This is the roof of a freestyle quadcopter, and the battery rides on it. The pack weighs 220 g and pushes with about 30 N in a hard landing. It lies on a 2 mm silicone pad, which is glued to the plate and notched round the heads of the middle screws; these stand 1.3 mm high. Two straps, each 15 mm wide, go round pack and plate, one behind the other, between y = -23 and y = 25, and must not wander. Between them, from y = -8 to y = 10, a tab on each side panel stands close beside the plate, at its nearest 12.7 mm from the centreline.

All positions are from the centreline and the middle of the rotors, nose at -y. M2 screws hold the plate down on supports at (±14.5, -34), (±8.7, 8) and (±10.25, 45.8). An XT60 plug comes up through it at (0, 45.8). The plug's body is 15.6 mm across the craft and 8.1 mm along it, with two corners cut off at the +x end so that it fits one way only.

The plate sits high on the craft, so weight matters. It is used outdoors. Quantity: 2,000 a year.

The straps shape this plate. I narrow it to 25 mm from y = -23.5 to 25.5, which gives 49 mm of waist for 30 mm of strap, and the wider shoulders at both ends stop the straps from sliding off forwards or aft. The side panels' tabs take up the 18 mm between the straps, so each strap has 15.5 mm to lie in and can't wander.

It is 2 mm of 7075-T6, milled and anodised. The six M2 holes are 2.2 mm. The plug's opening follows its keyed outline with 0.2 mm of play all round, so the plug can't be fitted the wrong way.

Weight comes off in two ways. Slots go through the middle, and a large pocket from below leaves a 0.8 mm floor. The pocket stops 2 mm short of the waist's edges, where the straps pull, and steps in round the middle pair of screws so that they clamp on full thickness. Two small windows and an arrow-shaped slot are cut near the front.

CAD program (CadQuery, mm):

```python
"""Top plate."""

import cadquery as cq

TOP_T = 2
M2_CLEAR = 2.2
TOP = [(17, -38.5), (17, -26), (15, -23.5), (12.5, -23.5), (12.5, 25.5), (14.5, 25.5), (16.5, 27.5), (16.5, 30), (15, 34), (15, 49), (13.3, 49), (13.3, 52)]  # its waist takes two 15 mm straps
TOP_CORNER_R = 0.8
CENTRE_SLOT = [(-1.5, -15.3), (1.5, -15.3), (1.5, 8.7), (-1.5, 8.7)]
SIDE_SLOTS = [[(4.5, -8), (7.5, -8), (7.5, 1.5), (4.5, 1.5)], [(3.5, 15.6), (8, 19), (8, 23), (3.5, 19.6)], [(2.2, 24.7), (6, 26.5), (6, 34.5), (2.2, 32.7)]]
BROW_WINDOW = [(6, -24.5), (10, -24.5), (12.2, -28), (10, -30), (6, -29)]
ARROW_SLOT = [(-5.6, -31.5), (5.6, -31.5), (0, -28.3)]
MID_POST, REAR_POST, BROW_SCREW = (8.7, 8), (10.25, 45.8), (14.5, -34)
POCKET_FLOOR, POCKET_R = 0.8, 1.6
TOP_POCKET = [(10.5, -23), (10.5, 3), (5.7, 5.5), (5.7, 10.5), (10.5, 13), (10.5, 26), (13, 28.5), (13, 40)]
XT_L = 15.6
XT_W = 8.1
XT_KEY = 2.2
XT_PLAY = 0.2
SIDES = (1, -1)


def both(half):
    """A symmetric outline from its +x half."""
    return [*half, *[(-x, y) for x, y in reversed(half)]]


def pair(point):
    return [(side * point[0], point[1]) for side in SIDES]


def prism(points, radius, height=TOP_T):
    """A straight block through the points, with its upright corners rounded."""
    return cq.Workplane("XY").polyline(points).close().extrude(height).edges("|Z").fillet(radius)


def twins(points, radius):
    return [prism(points, radius), prism([(-x, y) for x, y in points], radius)]


ROOF_SCREWS = pair(BROW_SCREW) + pair(MID_POST) + pair(REAR_POST)


def xt_prism(more):
    """The XT60's keyed section, grown by so much."""
    x, y, key = XT_L / 2 + more, XT_W / 2 + more, XT_KEY + 0.6 * more
    return prism([(-x, -y), (x - key, -y), (x, key - y), (x, y - key), (x - key, y), (-x, y)], max(0.8 + more, 0.3))


def top_slots():
    return [prism(CENTRE_SLOT, TOP_CORNER_R), *[slot for points in SIDE_SLOTS for slot in twins(points, TOP_CORNER_R)]]


plate = prism(both(TOP), TOP_CORNER_R)
for opening in [*top_slots(), *twins(BROW_WINDOW, TOP_CORNER_R), prism(ARROW_SLOT, TOP_CORNER_R)]:
    plate = plate.cut(opening)
plate = plate.cut(xt_prism(XT_PLAY).translate((0, REAR_POST[1], 0)))
plate = plate.cut(prism(both(TOP_POCKET), POCKET_R, TOP_T - POCKET_FLOOR))
plate = plate.cut(cq.Workplane("XY").pushPoints(ROOF_SCREWS).circle(M2_CLEAR / 2).extrude(TOP_T))

result = plate
```
